At the free end of a vehicle's sensor arm, something must close the tube and hold a satellite antenna upright. Datum: the arm's axis at the tube's end shoulder, measuring outward along the arm.

The aluminium arm is 75 mm across. Beyond the shoulder it has a spigot 67.9 across and 14 long, with four M3 threads 7 mm out, at 40, 140, 220 and 320 degrees round it from the horizontal.

The antenna weighs 45 g and stands 63 mm high on a base 38 mm across. Its M12 × 1 stud is 12 mm long. It must stand 67 mm out, with its base 44 mm above the axis, and have a metal thread, since it gets replaced. A 2.5 mm cable runs from the stud's end into the arm.

Keep within 100 mm of the shoulder. Branches brush past it, and sun, rain and hosing reach it; the joint is bedded in sealant. The part must not shade the antenna. One goes on each of 120 vehicles a year.

I print this cap in PA12 powder and dye it black. A hollow cup with a cross-bored collar would need a mould with slides, which 120 a year cannot repay. No part of it rises above the antenna's base.

The cup continues the arm's 75 mm outside for 94 mm and tapers over the last 8 mm, so branches slide off. Its 68.2 mm bore slips over the spigot with 0.3 mm to spare for sealant and leaves a 3.4 mm wall. Four countersunk holes sink the M3 heads.

A 36 mm collar rises to 44 mm above the axis at the antenna's place. Threads in nylon would wear out as antennas are changed, so the collar has a 14.7 mm pocket, 8 mm deep, for a brass M12 × 1 insert, with 10.5 mm of nylon round it. The insert is 15 mm across its knurl, so in a 15 mm pocket it would have no grip and could turn or pull out with the antenna. The pocket is 0.3 mm narrower, printed small and reamed, so that the knurl bites. A 12.5 mm hole below leads the stud and cable into the hollow. Water could follow them, so the antenna's base is bedded in sealant too: a soft one, which lets the antenna unscrew and is renewed at each change. Two small screws in the collar's front and back would hold nothing: 6.5 mm long, they would end 3 mm short of the insert, so screws and holes are left out.

CAD program (FreeCAD, mm):

```python
"""End cap. Origin: on the arm's axis at the shoulder. Outward along the arm is -z, and y points up."""

import math
import FreeCAD as App
import Part
from FreeCAD import Vector

CLEAR = {3: 3.4, 4: 4.5, 5: 5.5, 6: 6.6, 8: 9, 10: 11, 12: 13.5}
HEADS = {  # across, high, key
    "ISO4762": {3: (5.5, 3, 2.5), 4: (7, 4, 3), 5: (8.5, 5, 4), 6: (10, 6, 5), 8: (13, 8, 6), 10: (16, 10, 8)},
    "ISO7380": {3: (5.7, 1.65, 2), 4: (7.6, 2.2, 2.5), 5: (9.5, 2.75, 3), 6: (10.5, 3.3, 4), 8: (14, 4.4, 5)},
    "ISO10642": {3: (6.72, 1.86, 2), 6: (13.44, 3.72, 4), 12: (26.88, 7.44, 8)},
    "ISO4017": {6: (10, 4, 0), 8: (13, 5.3, 0), 12: (18, 7.5, 0)},
    "TAPPING": {2.2: (4.2, 1.8, 0), 2.9: (5.5, 2.4, 0)},
}
MAST_REACH = 128
ARM_D = 75
ARM_LONG = 156
ARM_SPIGOT = 68
ARM_SCREW_BACK = 7
ARM_SCREW_ANGLES = (40, 140, 220, 320)
ANTENNA_Z, ANTENNA_Y, ANTENNA_THREAD, END_CAP_LONG = (-27, -351), 44, 12, 94


def turned(profile):
    """A round body from (diameter, z)."""
    points = [Vector(d / 2, 0, z) for d, z in profile]
    face = Part.Face(Part.makePolygon(points + points[:1]))
    return face.revolve(Vector(0, 0, 0), Vector(0, 0, 1), 360)


ARM_SCREW_SUNK = 0.3


def sunk_screw_holes(z, radius):
    across, high, _ = HEADS["ISO10642"][3]
    tools = []
    for a in ARM_SCREW_ANGLES:
        out = Vector(math.cos(math.radians(a)), math.sin(math.radians(a)), 0)
        head = Vector(0, 0, z) + out * radius
        tools.append(Part.makeCylinder(CLEAR[3] / 2, 12, head - out * 6, out))
        tools.append(Part.makeCone(0, across / 2 + 1, across / 2 + 1, head - out * (across / 2), out))
    return tools


END_ANTENNA, INSERT = ANTENNA_Z[1] + MAST_REACH + ARM_LONG, (15, 8)  # threaded insert
KNURL_GRIP = 0.3  # the insert's knurl is so much wider than its reamed pocket
UP = Vector(0, 1, 0)

cap = turned([(0, 1 - END_CAP_LONG), (50, 1 - END_CAP_LONG), (52, -END_CAP_LONG), (60, -END_CAP_LONG), (ARM_D, 8 - END_CAP_LONG), (ARM_D, 0), (0, 0)])
shoulder = [e for e in cap.Edges if abs(e.CenterOfMass.z - (8 - END_CAP_LONG)) < 0.001]
cap = cap.makeFillet(3, shoulder)
cap = cap.fuse(Part.makeCylinder(36 / 2, ANTENNA_Y, Vector(0, 0, END_ANTENNA), UP)).removeSplitter()
cap = cap.cut(turned([(0, 4 - END_CAP_LONG), (56, 4 - END_CAP_LONG), (ARM_SPIGOT + 0.2, 11 - END_CAP_LONG), (ARM_SPIGOT + 0.2, 0), (0, 0)]))
cap = cap.cut(Part.makeCylinder((ANTENNA_THREAD + 0.5) / 2, ANTENNA_Y, Vector(0, 0, END_ANTENNA), UP))  # shut by the sealant under the antenna's base
cap = cap.cut(Part.makeCylinder((INSERT[0] - KNURL_GRIP) / 2, INSERT[1], Vector(0, ANTENNA_Y - INSERT[1], END_ANTENNA), UP))
for tool in sunk_screw_holes(-ARM_SCREW_BACK, ARM_D / 2 - ARM_SCREW_SUNK):
    cap = cap.cut(tool)

result = cap.removeSplitter()
Part.show(result)
```
